Fingers must not reach a belt pulley from below or from the front. Datum: the pulley shaft's axis, and z = 0 at the underside of the motor plate; y runs toward the motor.

- The motor plate is 12 mm thick, 200 mm wide and starts at y = 103. It has M5 threads at x = ±38, y = 115. To tension the belt it moves 5 mm either way in y, and this part moves with it.
- A belt hood on the plate is 108 mm wide. It spans z = 12 to 57 and is open at its front end, y = -58.
- The pulley is 99 mm across. Its 60 mm shaft leaves upward. Below, a 24 mm hexagon turns with it, and from z = -10 down stands a rotary joint, 44 mm across.
- A strip 44 mm wide is screwed under the plate and starts at y = 89.

It is dry there, and the speed is 300 rpm. Yearly need: 40.

The guard has to close the hood's open front and the space under the pulley, and shift with the plate. It carries no load, so 1.5 mm galvanised sheet, cut and folded, is enough and needs no paint.

The floor lies under the motor plate and takes the two M5 screws. The front wall rises 60.5 mm and ends in a lip that reaches 38 mm back over the hood. Side walls of 25 mm overlap the hood's sides by 11.5 mm. All three stand 0.5 mm off the hood, so the guard slips over it.

The openings are slots, lengthened by the 10 mm of belt travel. The floor's is 32 mm wide for the hexagon, which measures 27.7 mm over its corners. The rotary joint stands under this slot, but 8.5 mm below the floor, and the slot reaches 4 mm past it at one end when the plate is at the end of its travel. That doesn't keep fingers out: for a gap of 8 to 10 mm ISO 13857 asks for 80 mm to the danger, and the pulley runs within 60 mm of the floor. So from below the need isn't met yet. A plastic ring on top of the joint must close the gap: bore 30 mm, 56 mm across and 6.5 mm high, in two halves that are glued on once the joint is tight. It clears the hexagon, leaves 2 mm under the floor and covers the slot, whose end comes 26 mm from the shaft's axis at most. The lip is notched with a radius of 32 mm for the 60 mm shaft, which makes the notch 54 mm wide at the lip's edge. A notch of 48 mm at the rear lets the strip reach the plate.

The model, in OpenSCAD:

```openscad
// Pulley guard. z = 0 is the floor's underside, 1.5 below the motor plate's.

$fn = 96;

THIN = 1.5;  // doors, panels and covers. The inside bend radius is one thickness
MOTOR_PLATE_T = 12;
DRIVE_PLATE = [200, 103, 295];
TAKE_UP = 10;         // the drive plate's travel
GUARD_SLOT = 60 + 4;  // the guards' opening round the shaft
GUARD_W = 108;
GUARD_H = 45;
GUARD_FRONT = -58;
PULLEY_GUARD_SIDE = 25;
PULLEY_GUARD_LIP = 38;
PULLEY_GUARD_HOLE = 32;
PULLEY_GUARD_SCREWS = [[-38, 115], [38, 115]];  // M5, into the motor plate
STAY_W = 44;
STAY_KNEE = 90;
STAY_END = 127;
CLEAR_M5 = 5.5;  // ISO 273

t = THIN;
wide = GUARD_W + 2 * t + 1;
front = GUARD_FRONT - t - 0.5;
high = MOTOR_PLATE_T + GUARD_H + 2 * t + 0.5;
length = DRIVE_PLATE[1] - front - 4 * t;
eps = 0.01;

module rounded(size, r) {
    offset(r = r) translate([r, r]) square([size[0] - 2 * r, size[1] - 2 * r]);
}

// Section of a flange: x runs inward from its outer face, y up from the floor's underside.
module folded_section(depth, lip = 0) {
    w = 2 * (lip + 4 * t);
    h = lip > 0 ? depth : 2 * depth;
    intersection() {
        difference() {
            rounded([w, h], 2 * t);
            translate([t, t]) rounded([w - 2 * t, h - 2 * t], t);
        }
        union() {
            square([2 * t + 1, lip > 0 ? depth / 2 + eps : depth]);
            if (lip > 0)
                translate([0, depth / 2]) square([lip, depth / 2]);
        }
    }
}

// A flange on the floor. middle: on its outer face; turn: from +x to the way inward.
// grow widens it past the bend to close a corner; lip is a second fold, inward.
module fold(middle, turn, length, depth, grow = 0, lip = 0) {
    root = length / 2 + grow;
    end = lip > 0 ? depth - 2 * t : depth;
    translate(middle) rotate([0, 0, turn]) {
        rotate([90, 0, 0])
            linear_extrude(length, center = true) folded_section(depth, lip);
        if (grow > 0)
            translate([0, -root, 2 * t + 1]) cube([t, 2 * root, end - 2 * t - 1]);
    }
}

// A slot along y through a sheet that lies on z = 0
module slot(travel, width) {
    translate([0, 0, -eps]) linear_extrude(t + 2 * eps) hull()
        for (y = [-travel / 2, travel / 2])
            translate([0, y]) circle(d = width);
}

module stay_window() {
    w = STAY_W + 4;
    h = 2 * (STAY_END - STAY_KNEE + 4);
    translate([-w / 2, STAY_END - h / 2, -eps])
        linear_extrude(t + 2 * eps) rounded([w, h], 3);
}

// its floor lies under the drive plate, its lip over the belt guard
difference() {
    union() {
        translate([-wide / 2 + 2 * t, front + 2 * t, 0])
            cube([wide - 4 * t, STAY_END - front - 2 * t, t]);
        for (side = [-1, 1])
            fold([side * wide / 2, front + 2 * t + 0.5 + length / 2, 0],
                 side > 0 ? 180 : 0, length, PULLEY_GUARD_SIDE);
        fold([0, front, 0], 90, wide - 4 * t - 1, high,
             grow = t + 0.3, lip = PULLEY_GUARD_LIP);
    }
    stay_window();
    slot(TAKE_UP, PULLEY_GUARD_HOLE);
    translate([0, 0, high - t]) slot(TAKE_UP, GUARD_SLOT);
    for (p = PULLEY_GUARD_SCREWS)
        translate([p[0], p[1], -eps]) cylinder(d = CLEAR_M5, h = t + 2 * eps);
}
```
